- Job: screen the front of a drive tray and earth it to the tray above. 200,000 a year.
- Datum: x from the tray's centre, y rearward, z up from its underside.
- It lies on the rear face (y = −1.0) of a steel front wall. The drive starts at y = 0.15; the side plates are 70.3 apart.
- Four 2 mm studs come through at (x, z) = (−30.6, 3.5), (−30.6, 11.5), (−7.9, 7.5) and (25.75, 7.5).
- Cooling air must pass the wall's 3.7 × 3 vents: columns every 4.7 from x = −26.2 to 30.2, rows at z = 3.5, 7.5 and 11.5. Columns 16.1 and 20.8 are absent, as are −7.4, −2.7, 25.5 and 30.2 in the middle row.
- The tray's top is at z = 15. The next tray's flat steel flange is at 16.1, from y = −10.8 to −2.0, and slides fore and aft at every swap.
- Contacts at most 6 mm apart.

The shield must be a flat screen and a row of springs in a gap of 1.1 mm, so it is one stamping of 0.1 mm hard 301 strip. The plate repeats the wall's vents and has 2.2 mm holes for the studs.

Fourteen fingers rise from its top edge and fold forward over the wall. Twelve are 3.5 wide at a pitch of 5.1, and the two end ones are 3 wide. Each crown stands at about z = 16.5, so the next tray presses it down by 0.4, at y = −3.6 on the flat of the flange.

From the crown a long ramp falls forward at 8°, which lets a tray slide in over it. The rear side rises at 20° for the way out. The tip turns down to the tray's top at z = 15, so no edge faces an incoming tray. A pressed rib 0.12 high stiffens the ramp of the twelve wide fingers. The tightest inside radius is 0.6, six times the thickness.

CAD program (CadQuery, mm):

```python
"""EMI shield."""

import math

import cadquery as cq

HEIGHT = 15
MID = HEIGHT / 2
SHEET = 0.5
WALL_Y = -1.5  # front face of the cross wall
WALL_BACK = WALL_Y + SHEET
VENT_W, VENT_H, VENT_PITCH, VENT_ROWS, VENT_CLEAR = 3.7, 3, 4.7, (MID - 4, MID, MID + 4), 4
VENT_XS = [-26.2 + i * VENT_PITCH for i in range(13)]
FOIL = 0.1
SHIELD_FOOT, SHIELD_ROOT, SHIELD_X = 1.5, 13.8, 33.9
SHIELD_LEGS = [(13.6, 70, 0.6), (1.8, 28, 1.5), (7.2, 30, 0.6), (0.4, 0, 0)]
FINGER_W, FINGER_PITCH, END_FINGER_W = 3.5, 5.1, 3
RIB_XS = [(i - 5.5) * FINGER_PITCH for i in range(12)]
FINGERS = [(END_FINGER_W / 2 - SHIELD_X, END_FINGER_W), *[(x, FINGER_W) for x in RIB_XS], (SHIELD_X - END_FINGER_W / 2, END_FINGER_W)]
RIB_L, RIB_W, RIB_H = 5.4, 0.7, 0.12
STOP_X, STOP_T = -32, 2.8  # left face and thickness of the plastic wall that carries the two left studs
POST_XS = (-7.9, 25.75)
STUD_HOLE_D = 2.2
STUDS = [(STOP_X + STOP_T / 2, MID - 4), (STOP_X + STOP_T / 2, MID + 4), *[(x, MID) for x in POST_XS]]
STUD_END = WALL_BACK + FOIL
BUTTON_X = 19.6
POWER_X = 30.4
BOARD_DIMPLES = [(VENT_XS[5], MID), (POWER_X, MID)]
DIMPLES = [*BOARD_DIMPLES, (BUTTON_X, MID)]
VENTS = [(x, z) for x in VENT_XS for z in VENT_ROWS
         if abs(x - BUTTON_X) > VENT_CLEAR and all(abs(x - u) > VENT_CLEAR or z != v for u, v in STUDS + DIMPLES)]


def across(y):
    """Workplane across the tray at y; it faces the front."""
    return cq.Workplane("XZ", origin=(0, y, 0))


def along(x):
    """Workplane along the rails at x; it faces right."""
    return cq.Workplane("YZ", origin=(x, 0, 0))


def direction(heading):
    """Unit vector at an angle in degrees."""
    return cq.Vector(math.cos(math.radians(heading)), math.sin(math.radians(heading)), 0)


def strip_path(start, heading, thickness, legs):
    """Middle line of a bent strip: (point, heading) at the start, each flat's end, and each bend's middle and end."""
    at = cq.Vector(start[0], start[1], 0)
    path = [(at, heading)]
    for flat, angle, radius in legs:
        at = at + direction(heading) * flat
        path.append((at, heading))
        if angle:
            bend = radius + thickness / 2
            centre = at + direction(heading + 90) * bend
            for turn in (angle / 2, angle):
                path.append((centre - direction(heading + turn + 90) * bend, heading + turn))
            at, heading = path[-1]
    return path


def strip(plane, path, thickness):
    """Section of a bent strip, drawn up one side and back down the other."""
    left, right = [
        [(p.x, p.y) for p in (at + direction(heading + 90) * side for at, heading in path)]
        for side in (thickness / 2, -thickness / 2)
    ]
    section = plane.moveTo(*left[0])
    for points in (left, right[::-1]):
        if points is not left:
            section = section.lineTo(*points[0])
        for flat_end, bend_middle, bend_end in zip(points[1::3], points[2::3], points[3::3]):
            section = section.lineTo(*flat_end).threePointArc(bend_middle, bend_end)
        section = section.lineTo(*points[-1])
    return section.close()


root = (WALL_BACK + FOIL / 2, SHIELD_FOOT)
path = strip_path(root, 90, FOIL, SHIELD_LEGS)

shield = (
    across(STUD_END)
    .moveTo(0, (SHIELD_FOOT + SHIELD_ROOT) / 2)
    .rect(2 * SHIELD_X, SHIELD_ROOT - SHIELD_FOOT)
    .extrude(FOIL)
)
for x, width in FINGERS:
    shield = shield.union(strip(along(x - width / 2), path, FOIL).extrude(width))

# vents and stud holes
vents = across(STUD_END).pushPoints(VENTS).rect(VENT_W, VENT_H).extrude(FOIL).edges("|Y").fillet(0.5)
stud_holes = across(STUD_END).pushPoints(STUDS).circle(STUD_HOLE_D / 2).extrude(FOIL)
shield = shield.cut(vents).cut(stud_holes)

# ribs pressed into the long slope of the fingers
(slope_start, slope_heading), (slope_end, _) = path[6:8]
middle = (slope_start + slope_end) * 0.5
way = cq.Vector(0, direction(slope_heading).x, direction(slope_heading).y)
crown = cq.Plane(origin=(0, middle.x, middle.y), xDir=way, normal=way.cross(cq.Vector(1, 0, 0)))
ribs = (
    cq.Workplane(crown)
    .workplane(offset=FOIL / 2)
    .pushPoints([(0, x) for x in RIB_XS])
    .slot2D(RIB_L + 2 * RIB_H, RIB_W + 2 * RIB_H)
    .extrude(RIB_H, taper=45)
)
shield = shield.union(ribs).cut(ribs.translate(crown.zDir * -FOIL))

result = shield
```
